Closes the filler of a petrol tank on a small helicopter, and is opened by hand at every refuelling. The neck has an outside thread M36 × 1.5, 13 mm long, and a 26 mm opening; a flat gasket, 26 × 34.5 mm, lies on the neck and is squeezed from 3.5 to 3 mm. A push-in vent valve needs a seat 6 mm across and 2.5 deep above the opening, with an air passage to the outside. The body shell leaves a 49 mm hole round the cap.

Petrol and a hand-turned thread point to acetal: it doesn't swell much in fuel, and it slides well on a plastic neck. At two a machine it is turned from bar.

The cap is 44 mm across, which leaves 4 mm of wall outside the M36 thread and 2.5 mm of gap to the shell's hole. It is 20 mm high. The thread is 11.5 mm deep, and a plain bore of 34.5 mm carries on to a flat floor, 14 mm from the rim. That floor meets the gasket with 10.5 mm of neck inside the cap, and a third of a turn more squeezes it to 3 mm. The thread then has 0.5 mm left, so the seal comes home before the thread runs out.

The roof is 6 mm thick and flat on top. The valve's seat goes 2.5 mm into it from below, and the air comes in from the side: a 1.5 mm hole, 2 mm below the top, runs in to the axis and meets one of 2 mm that leads down to the valve's seat, wider so that the long thin drill doesn't miss it. An air hole in the floor of a recess in the top, 36 mm across and 2 mm deep, would stand under 2 ml of rain, and the tank would draw the water in with the air as its fuel is used; that can stop the engine in flight. From the flat top the rain runs off all round. The hole's mouth takes up 1.5 mm of a rim of 138 mm, so only about 1% of that water passes it and can be drawn in. A narrow groove runs round the outside. It gives no hold against turning, and a hand wet with petrol would slip on a smooth rim, so a straight knurl of 1.6 mm pitch and 0.5 mm depth is cut into the 7.5 mm between the groove and the top chamfer. It runs out into both, and as it is cut, not rolled, the cap stays 44 mm across.

The part in build123d (millimetres):

```python
"""Tank cap."""

from build123d import *

LEAD_IN = 0.3
NECK_D = 36
NECK_PITCH = 1.5
NECK_TOP = 349
CAP_D = 44
CAP_TOP = 358
X, Y, Z = Vector(1, 0, 0), Vector(0, 1, 0), Vector(0, 0, 1)
ON = (Align.CENTER, Align.CENTER, Align.MIN)
CUT = Mode.SUBTRACT


def plane(origin, z=Z, x=None):
    z = Vector(z).normalized()
    x = Vector(x) if x is not None else Y if abs(z.X) > 0.9 else X
    return Plane(Vector(origin), x_dir=x - z * x.dot(z), z_dir=z)


def peg(start, way, d, length, mode=Mode.ADD):
    with Locations(plane(start, way)):
        Cylinder(d / 2, length, align=ON, mode=mode)


def hole(start, way, d, depth):
    peg(start, way, d, depth, CUT)


def outline(points, mode=Mode.ADD):
    turning = sum(a[0] * b[1] - a[1] * b[0] for a, b in zip(points, [*points[1:], points[0]]))
    Polygon(*(points if turning > 0 else points[::-1]), align=None, mode=mode)


def steps(start, *rounds, lead=LEAD_IN):
    """A turned outline as (diameter, z): cylinders (diameter, end) one after the other, both ends chamfered."""
    points = []
    for d, end in rounds:
        points += [(d, start), (d, end)]
        start = end
    (d0, z0), (d1, z1) = points[0], points[-1]
    return [(d0 - 2 * lead, z0), (d0, z0 + abs(lead)), *points[1:-1], (d1, z1 - abs(lead)), (d1 - 2 * lead, z1)] if lead else points


def turned(outside, inside=None, axis=Axis.Z):
    """The body of revolution between two outlines."""
    inside = inside or [(0, outside[0][1]), (0, outside[-1][1])]
    with BuildPart() as body:
        with BuildSketch(Plane.XZ if axis == Axis.Z else Plane.YX):
            outline([(d / 2, z) for d, z in outside + inside[::-1]])
        revolve(axis=axis)
    return body.part


def ring(bore, outside, z0, z1):
    return turned([(outside, z0), (outside, z1)], [(bore, z0), (bore, z1)])


GASKET_T, CAP_THREAD = 3, 11.5
CAP = steps(NECK_TOP - 11 - CAP_TOP, (CAP_D, 0), lead=1)  # its top is at z = 0
CAP_BORE, CAP_GROOVE = NECK_TOP + GASKET_T - CAP_TOP, (CAP_D - 1.2, -10, 1.5)  # the bore's floor; diameter, start and width of the groove round it
CAP_VENT, VENT_RISER, VENT_VALVE = (1.5, -2), (2, 4.5), (6, 2.5)  # the side hole's diameter and height; the others' diameters and depths from the bore's floor
CAP_KNURL = (86, 0.5)  # number of flutes, for a pitch of 1.6, and their depth

with BuildPart() as cap:
    add(turned(CAP))
    d, z, width = CAP_GROOVE
    add(ring(d, CAP_D + 2, z, z + width), mode=CUT)
    flutes, deep = CAP_KNURL
    with BuildSketch(Plane.XY.offset(z + width / 2)):  # a straight knurl, from the groove out through the top chamfer
        with PolarLocations(CAP_D / 2, flutes):
            outline([(-deep, 0), (0.2, -deep - 0.2), (0.2, deep + 0.2)])
    extrude(amount=-z, mode=CUT)
    hole((0, 0, CAP[0][1]), Z, NECK_D, CAP_THREAD)
    hole((0, 0, CAP[0][1]), Z, NECK_D - NECK_PITCH, CAP_BORE - CAP[0][1])
    hole((0, 0, CAP_BORE), Z, *VENT_VALVE)
    hole((0, 0, CAP_BORE), Z, *VENT_RISER)
    hole((0, 0, CAP_VENT[1]), X, CAP_VENT[0], CAP_D)  # from the side, so that no rain stands over it

result = cap.part
```
